Inside a prosthetic hand, one rod closes the middle, ring and little fingers together through this piece.
- Datum: the rod's pin, at the rod's mid-width; x forward, z to the back of the hand, y to the little finger; mm.
- Rod: 6 thick, eye 6.8, coming from behind and 30° below. A toe on it supports this piece from below, 11 past the pin; the toe's top falls from 1.5 above the rod's centre line at the pin to 3 below it there.
- Rod's pin: 3 mm, 14 long under a 5 mm head, which lies toward the little finger.
- Fingers: each has a slot 4.8 wide in a 2.7 thick cheek. Centres of the slot ends that are driven (x, z): middle (39.0, 13.4), ring (33.0, 8.4), little (20.0, −2.1). The cheeks begin at y −23.5, −4.5 and 14.5 and are entered toward +y.
- Gap beside each cheek: 3 wide.
- The piece moves parallel to itself on an arc of 8 radius.
- Up to 54 N may fall on one finger.
- Need: 50 a year.

The three slots lie at different heights and depths, so the piece is a cross beam with three arms that run forward into the gaps. Each arm is 2.4 mm thick, with 0.3 mm to either side, and ends in a 4.5 mm peg, 2.6 mm long with a fillet at its root. At 1.45 mm out, 54 N gives the peg 78 / 8.9 = 9 MPa.

The beam is 10.5 x 4.6 mm, with the long side along the rod's push. It is weakest at the rod, where the seat for the toe cuts into it and leaves a modulus near 55 mm³. If the middle finger alone is blocked, 54 N at 22 mm gives 1,190 / 55 = 22 MPa. The thin arms are the weaker place and are to be tested.

A fork 14 mm wide takes the rod in a 6.6 mm slot, and the pin is pressed into both cheeks. The slot's floor is shaped as the seat for the rod's toe.

Beam, arms and pegs are loaded in different directions, so it is powder-printed in PA12, with the pin's bore reamed.

CAD program (build123d, mm):

```python
"""Drive bar. Its three pegs ride in the fingers' slots; with the rod's toe they keep it parallel to itself.

The brief's datum lies at (98.5, 7.5, 18.8) here; the axes point the same way."""

import math
from build123d import *

CUT = Mode.SUBTRACT
HERE = Location()


def polar(radius, angle, centre=(0, 0)):
    return (centre[0] + radius * math.cos(math.radians(angle)), centre[1] + radius * math.sin(math.radians(angle)))


def aim(point, way):
    """The place of a screw, pin or spring whose own z points that way."""
    return Plane(origin=point, z_dir=way).location


def across(point, y, way=1):
    """The same along Y, at a point (x, z) of the side view."""
    return aim((point[0], y, point[1]), (0, way, 0))


PLAY = 0.3  # between faces that pass each other
RUN = 0.2  # on the diameter of a pivot
PRESS = 0.05  # on the diameter of a pin that is pressed in
LEAD_IN = 0.3
STOP_GAP = 0.05  # at a stop that is drawn closed
FINGER_PITCH = 19
FINGER_HALF = 8
INDEX_Y = -27
KNUCKLES = [(x, INDEX_Y + FINGER_PITCH * k, z) for k, (x, z) in enumerate([(145, 29.5), (139, 24.5), (126, 14)], 1)]
JOINT_PIN = 3
PIN_HEAD = 5
MODULE = 1
SERVO_SLOPE = 32
CRANK_PINION_TEETH = 12
CRANK_TEETH = 26
CRANK_MESH = 208
CRANK_PINION_AT = (63, -8)
CRANK_AT = polar(MODULE * (CRANK_PINION_TEETH + CRANK_TEETH) / 2, CRANK_MESH - 180, CRANK_PINION_AT)
PEG_R = 8
PEG_ANGLE = 160
CRANK_PIN, ROD_PIN = polar(PEG_R, PEG_ANGLE, CRANK_AT), (98.5, 18.8)
DRIVE_PINS = [polar(PEG_R, PEG_ANGLE, (x, z)) for x, y, z in KNUCKLES]
DRIVE_T, DRIVE_PEG, PEG_LENGTH, PEG_EYE = FINGER_PITCH - 2 * (FINGER_HALF + PLAY), 4.5, 2.6, 4.8
DRIVE_LANES = [y - FINGER_HALF - PLAY - DRIVE_T for x, y, z in KNUCKLES]
BAR_FACE = DRIVE_LANES[2] + DRIVE_T
ROD_Y = 7.5
ROD_T = 6
ROD_EYE = 3.4
FORK_HALF = 7
ROD_LANE = (ROD_Y - ROD_T / 2, ROD_Y + ROD_T / 2)
ROD = Pos(*ROD_PIN) * Rot(0, 0, math.degrees(math.atan2(ROD_PIN[1] - CRANK_PIN[1], ROD_PIN[0] - CRANK_PIN[0])))
TOE_ROOT = (0, 1.5)
TOE_TIP = (11, -3)
TOE_SOLE = -4.8


def figure(points):
    """A closed outline of corners (x, y) or (x, y, radius); a list between two corners is a curve through its points."""
    with BuildSketch() as sketch:
        with BuildLine():
            last, through = points[0][:2], []
            for point in [*points[1:], points[0]]:
                if isinstance(point, list):
                    through = point
                    continue
                Spline(last, *through, point[:2]) if through else Line(last, point[:2])
                last, through = point[:2], []
        make_face()
        for x, y, radius in (p for p in points if isinstance(p, tuple) and len(p) == 3):
            fillet(sketch.vertices().sort_by_distance((x, y, 0))[0], radius)
    return sketch.sketch


def disc(radius, centre=(0, 0)):
    with BuildSketch() as sketch:
        with Locations(centre):
            Circle(radius)
    return sketch.sketch


def strip(width, *points):
    """A round-ended bar along the points."""
    with BuildSketch() as sketch:
        for a, b in zip(points, points[1:]):
            with Locations(((a[0] + b[0]) / 2, (a[1] + b[1]) / 2)):
                SlotCenterToCenter(math.dist(a, b), width, rotation=math.degrees(math.atan2(b[1] - a[1], b[0] - a[0])))
    return sketch.sketch


def lever(start, wide, end, narrow):
    """A bar that tapers between two radii."""
    way = math.degrees(math.atan2(end[1] - start[1], end[0] - start[0]))
    off = math.degrees(math.acos((wide - narrow) / math.dist(start, end)))
    with BuildSketch() as sketch:
        with BuildLine():
            heel, toe = CenterArc(start, wide, way + off, 360 - 2 * off), CenterArc(end, narrow, way - off, 2 * off)
            Line(heel @ 1, toe @ 0)
            Line(toe @ 1, heel @ 0)
        make_face()
    return sketch.sketch


def prism(sketch, plane, length, mode, edge):
    """Extrudes a sketch from a plane, with the rims of both ends rounded by edge."""
    solid = extrude(plane * sketch, amount=length, dir=plane.z_dir, mode=Mode.PRIVATE)
    if edge:
        rims = [e for face in solid.faces().filter_by(plane) for e in face.edges()]
        solid = solid.solid().fillet(edge, rims)
    return add(solid, mode=mode)


def side(sketch, y0, y1, mode=Mode.ADD, at=HERE, edge=0):
    """A side view (x, z), extruded from y0 to y1."""
    return prism(sketch, Plane(at * Plane.XZ.offset(-max(y0, y1)).location), abs(y1 - y0), mode, edge)


def turned(profile, mode=Mode.ADD, at=HERE):
    """A profile (radius, z), revolved about z, at one place or at a list of them."""
    solid = revolve(Plane.XZ * figure(profile), Axis.Z, mode=Mode.PRIVATE)
    add([place * solid for place in (at if isinstance(at, list) else [at])], mode=mode)


def bore(at, d, z0, z1, drilled=False):
    """A hole along z, with a lead-in at z0; a drilled one ends in the drill's point."""
    r, way = d / 2, math.copysign(1, z1 - z0)
    turned([(0, z0), (r + LEAD_IN, z0), (r, z0 + way * LEAD_IN), (r, z1), (0, z1 + way * 0.3 * d * drilled)], CUT, at)


def pivot(point, d, y0, y1, drilled=False):
    bore(across(point, 0), d, y0, y1, drilled)


ends = [(115.8, 28.3), (112.2, 26.8), (103.7, 20.6)]  # where the beam meets each arm
r = DRIVE_PEG / 2
with BuildPart() as part:
    for (x, z), y in [(ends[0], DRIVE_LANES[0]), (ends[2], BAR_FACE)]:
        with BuildSketch(Plane.XZ.offset(-y)):
            with Locations((x, z)):
                RectangleRounded(10.5, 4.6, 1.5, rotation=SERVO_SLOPE)
    loft()
    for end, pin, y in zip(ends, DRIVE_PINS, DRIVE_LANES):
        side(lever(end, 3.2, (pin[0], pin[1] + 1.2), PEG_EYE), y, y + DRIVE_T)
        turned([(0, -1), (r + 1, -1), (r + 1, 0), (r, 0, PLAY), (r, PEG_LENGTH, LEAD_IN), (0, PEG_LENGTH)], at=across(pin, y + DRIVE_T))
    side(lever(ROD_PIN, ROD_EYE, (107.6, 23.1), 2.1), ROD_Y - FORK_HALF, ROD_Y + FORK_HALF)
    (rear, root), (front, tip) = TOE_ROOT, TOE_TIP
    seat = ROD * figure([(rear, TOE_SOLE), (front + 4, TOE_SOLE), (front, tip + STOP_GAP), (rear, root + PLAY)])
    side(strip(2 * (ROD_EYE + PLAY), CRANK_PIN, ROD_PIN) + seat, ROD_LANE[0] - PLAY, ROD_LANE[1] + PLAY, CUT)
    pivot(ROD_PIN, JOINT_PIN - PRESS, ROD_Y + FORK_HALF, ROD_Y - FORK_HALF)
    side(disc(PIN_HEAD / 2 + RUN, ROD_PIN), ROD_Y + FORK_HALF, BAR_FACE, CUT)

result = part.part
```
